- Guides eight 8 mm component tapes (EIA-481) side by side, 15 mm apart, to where a head drags them on and picks their parts.
- Datum: deck surface at the block's inner front corner; x outward against the tape's travel, y back, z up. Neighbours leave y 0 to 120.
- Deck: groove 10 wide, 2 deep, centred on x 20; M3 threads at x 40, y 9.2 and 114.2.
- Tape: its edges lie at z 18.8, its pockets hang lower. Sprocket holes are 1.75 mm from the front edge.
- A 1.4 mm drag pin dips to z 17 between x 15 and 19.
- Each lane has a sheet cover at z 20, with an M2.5 screw at x 57 and a 2 mm wide hook that enters at x 6.5, 40° downward, both in line 2.8 mm behind the front edge of their 15 mm lane. It presses the tape down with up to 6 N (estimate).
- Empty tape turns down at x 0 to 11, also at 40°.
- 300 a year.

Eight lanes in one piece of 6061 keep their pitch without any setting. The block is milled in two set-ups, the sloping hook holes with the head tilted, and anodised black; 300 a year don't pay for an extrusion die or a mould, and the cross features would need milling anyway.

Each track is 8.4 mm wide, which gives the tape 0.4 mm of play, and 1.2 mm deep. Inside it a 6.9 mm channel goes down to z 16. That leaves a ledge of 0.95 mm under the tape's front edge and of 0.55 mm under its rear edge, 2.8 mm for the pockets and 1 mm under the drag pin. At the inner end the floor drops to z 10, so tape with pockets can turn down.

The rear ledge is the narrower one because the pockets' middle lies 1.25 mm behind the tape's. With equal ledges there would be room for pockets of 4 mm, and EIA-481 allows 4.35 mm: such a pocket would overlap the rear ledge by 0.18 mm, or by 0.38 mm when the tape lies at the back of its play, and rub or lift the tape. So each channel's rear wall stands 0.4 mm further back, which just clears the widest pocket even there. The rear ledge still bears 0.15 mm of a tape that lies at the front.

The tracks sit 1.7 mm off the middle of their lanes. In the middle, the end walls would be 3.3 mm thick, too thin for an M2.5 thread. Shifted, the front wall is 5 mm and takes the cover's screw and hook.

A 9.9 mm tenon in the deck's groove lines the block up. The two M3 heads are sunk below the channel's floor, so the tape runs over them.

CAD program (build123d, mm):

```python
"""Lane block 8 right."""

import math
from functools import cache
from build123d import *

LEFT = (-1, 0, 0)
BACK = (0, 1, 0)
UP = (0, 0, 1)
CUT = Mode.SUBTRACT
PITCH = {2: 0.4, 2.5: 0.45, 3: 0.5, 4: 0.7, 5: 0.8, 6: 1}
CLEARANCE = {2: 2.4, 2.5: 2.9, 3: 3.4, 4: 4.5, 5: 5.5}
COUNTERBORE = {2: 4.3, 3: 6, 4: 8, 5: 10}
BANK_W = 66
BANK_H = 20
BANK_R = 3
TENON_X, TENON_W, TENON_H = 20, 10, 1.5  # lines the blocks up in a groove of the deck
LANE_PITCH = {8: 15, 12: 20, 16: 25}
TRACK_PLAY, TRACK_DEPTH, COVER_T = 0.4, 1.2, 0.5
RELIEF_H, NOTCH_H, NOTCH_L = {8: 16, 12: 13, 16: 13}, {8: 10, 12: 5, 16: 5}, 11  # floors under the tape's pockets, and where the empty tape turns down
TRACK_OFFSET = 1.7
POCKET_ROOM = 0.4  # widens the channel at its rear, as the pockets lie behind the middle of their tape
COVER_SCREW_AT = (57, 2.8)
TONGUE_KNEE = 6.5
TONGUE_ANGLE = 40
TONGUE_WAY = Vector(LEFT).rotate(Axis.Y, -TONGUE_ANGLE)
COVER_HOOK_W, COVER_HOOK_L, HOOK_HOLE_D, HOOK_HOLE_LEAD = 2, 3.5, 2.5, 2
HOOK_HOLE_L = HOOK_HOLE_LEAD + COVER_HOOK_L + 0.5


class Row:
    """A row of like screws: the way their heads look, and the middle of each bearing face."""

    def __init__(self, kind, d, length, way, seats):
        self.kind, self.d, self.length, self.way, self.seats = kind, d, length, way, seats


def outline(corners):
    """A face through corners (u, v) or (u, v, radius)."""
    runs = []
    for before, corner, after in zip(corners[-1:] + corners[:-1], corners, corners[1:] + corners[:1]):
        tip = Vector(*corner[:2])
        if len(corner) == 2:
            runs.append([tip])
            continue
        a, b = (Vector(*before[:2]) - tip).normalized(), (Vector(*after[:2]) - tip).normalized()
        half = math.acos(a.dot(b)) / 2
        leg, rise = corner[2] / math.tan(half), corner[2] / math.sin(half) - corner[2]
        runs.append([tip + a * leg, tip + (a + b).normalized() * rise, tip + b * leg])
    edges = []
    for run, following in zip(runs, runs[1:] + runs[:1]):
        if len(run) == 3:
            edges.append(Edge.make_three_point_arc(*run))
        if (following[0] - run[-1]).length > 1e-6:
            edges.append(Edge.make_line(run[-1], following[0]))
    return Face(Wire(edges))


def prism(corners, axis, start, end, mode=Mode.ADD):
    """Sketches the corners across an axis, as (y, z), (x, z) or (x, y), and extrudes them along it."""
    start, end = sorted((start, end))
    plane = {"x": Plane.YZ.offset(start), "y": Plane.XZ.offset(-end), "z": Plane.XY.offset(start)}[axis]
    with BuildSketch(plane) as section:
        add(outline(corners))
    extrude(section.sketch, amount=end - start, dir=plane.z_dir, mode=mode)


def pad(x0, x1, y0, y1, z0, z1, mode=Mode.ADD):
    with Locations(((x0 + x1) / 2, (y0 + y1) / 2, (z0 + z1) / 2)):
        Box(abs(x1 - x0), abs(y1 - y0), abs(z1 - z0), mode=mode)


def at(point, z_way=UP, x_way=None):
    return Plane(origin=point, x_dir=x_way, z_dir=z_way).location


def boss(d, points, way, length, mode=Mode.ADD):
    with Locations(*[at(point, way) for point in points]):
        Cylinder(d / 2, length, align=(Align.CENTER, Align.CENTER, Align.MIN), mode=mode)


def drill(d, points, way, depth):
    boss(d, points, way, depth, CUT)


def clear(row, sunk=False, d=None):
    """Clearance holes for a row of screws, counterbored if sunk."""
    drill(d or CLEARANCE[row.d], row.seats, -Vector(row.way), row.length)
    if sunk:
        drill(COUNTERBORE[row.d], row.seats, row.way, 16)


def tap(row, through=0):
    """Tapped holes for a row of screws: blind, or so much longer that they run right through."""
    drill(row.d, row.seats, -Vector(row.way), row.length + 3 * PITCH[row.d] + through)


def track_y(tape, lane):
    """The middle of a lane's tape track in its block."""
    return (lane + 0.5) * LANE_PITCH[tape] + TRACK_OFFSET


def block_screws(tape, count):
    return Row("Cap", 3, 12, UP, [(40, track_y(tape, lane), 6) for lane in (0, count - 1)])


def cover_screws(tape, count):
    return Row("Button", 2.5, 6, UP, [(COVER_SCREW_AT[0], COVER_SCREW_AT[1] + lane * LANE_PITCH[tape], BANK_H + COVER_T) for lane in range(count)])


def hook_holes(tape, count):
    """Where the slanted holes start, above a lane block, under whose roofs the covers' hooks bear."""
    drop = math.sqrt(HOOK_HOLE_D ** 2 - COVER_HOOK_W ** 2) / 2 - COVER_T - 0.05
    start = Vector(TONGUE_KNEE, COVER_SCREW_AT[1], BANK_H) + TONGUE_WAY.cross(Vector(BACK)) * drop - TONGUE_WAY * HOOK_HOLE_LEAD
    return [tuple(start + (0, lane * LANE_PITCH[tape], 0)) for lane in range(count)]


def lane_block(tape, count):
    length, track = count * LANE_PITCH[tape], tape + TRACK_PLAY
    with BuildPart() as piece:
        prism([(0, 0), (BANK_W, 0), (BANK_W, BANK_H, BANK_R), (0, BANK_H, BANK_R)], "y", 0.05, length - 0.05)
        pad(TENON_X - TENON_W / 2 + 0.05, TENON_X + TENON_W / 2 - 0.05, 6, length - 6, -TENON_H, 0)
        with Locations(*[(BANK_W / 2, track_y(tape, lane), BANK_H) for lane in range(count)]):
            Box(BANK_W, track, 2 * TRACK_DEPTH, mode=CUT)  # track for EIA-481 tape
            with Locations((0, POCKET_ROOM / 2, 0)):
                Box(BANK_W, tape - 1.5 + POCKET_ROOM, 2 * (BANK_H - RELIEF_H[tape]), mode=CUT)  # room for the pockets and the drag pin
        with BuildSketch(Plane.XY.offset(NOTCH_H[tape])):
            with Locations(*[(0, track_y(tape, lane)) for lane in range(count)]):
                RectangleRounded(2 * NOTCH_L, track, 3.5)
        extrude(amount=BANK_H, mode=CUT)
        clear(block_screws(tape, count), sunk=True)
        tap(cover_screws(tape, count))
        drill(HOOK_HOLE_D, hook_holes(tape, count), TONGUE_WAY, HOOK_HOLE_L)
    return piece.part


@cache
def make_lane_block_8_right():
    return lane_block(8, 8)


result = make_lane_block_8_right()
```
